At the top of a serving robot's arch, two level steel tubes of 16 mm diameter run side by side, 90 mm between centres, and this piece lies across them, welded on, with 7 mm of room from the tubes' tops to the plastic crown. Midway between the tubes a camera hangs beneath it and looks up through it with a lens barrel of 19.2 mm; the camera's ears take M2.5 screws 25 mm to either side, and 66 mm to either side a bracket of each crown shell is held up against it by an M3 screw. All screws are driven from below, since nothing above can be reached; a hand may pull on a shell with 60 N, and 1,000 are needed a year.

Nobody can hold a nut above this plate, so it must carry the threads itself. At 3 mm it gives an M3 screw six turns, and it fills less than half of the 7 mm under the crown.

It is a strip 40 mm wide and 146 mm long. That reaches past both tubes to the shells' screws and leaves 7 mm beyond them.

A 60 N pull acts 21 mm outside a tube's centre line. It bends the strip with 1.3 N m on 60 mm³, or 21 MPa.

In the middle a 20 mm hole clears the lens by 0.4 mm all round. The camera's screws lie between the tubes, so it drops out downward with the frame left alone.

Mild steel welds to the tubes. The strip is laser cut and tapped first, then welded and powder coated with the frame. Its four threads are plugged for the coating, since powder would clog them.

The part in OpenSCAD (millimetres):

```openscad
// Camera plate.
// Lies across the two tubes, on whose tops z = 0 lies. The ceiling camera
// hangs under it and comes out downward once the lining that closes the arch
// from below is out; its ends hold the crown shells' brackets.

$fn = 96;

CROWN_SCREW_Y = 66;
SKY_EYE_D = 20;
STEEL_T = 3;
SKY_SCREW_Y = 25;
SIDES = [-1, 1];

// A point on the left side and its mirror image on the right.
function pair(x, y) = [for (s = SIDES) [x, s * y]];

// Round holes at the given points.
module holes(points, diameter) {
    for (p = points)
        translate(p) circle(d = diameter);
}

SKY_TAPS = pair(0, SKY_SCREW_Y);
CROWN_TAPS = pair(0, CROWN_SCREW_Y);

module rounded_rectangle(size, r) {
    offset(r = r)
        square([size[0] - 2 * r, size[1] - 2 * r], center = true);
}

module camera_plate() {
    linear_extrude(height = STEEL_T)
        difference() {
            rounded_rectangle([40, 2 * CROWN_SCREW_Y + 14], 4);
            holes([[0, 0]], SKY_EYE_D);
            holes(SKY_TAPS, 2.5);
            holes(CROWN_TAPS, 3);
        }
}

camera_plate();
```
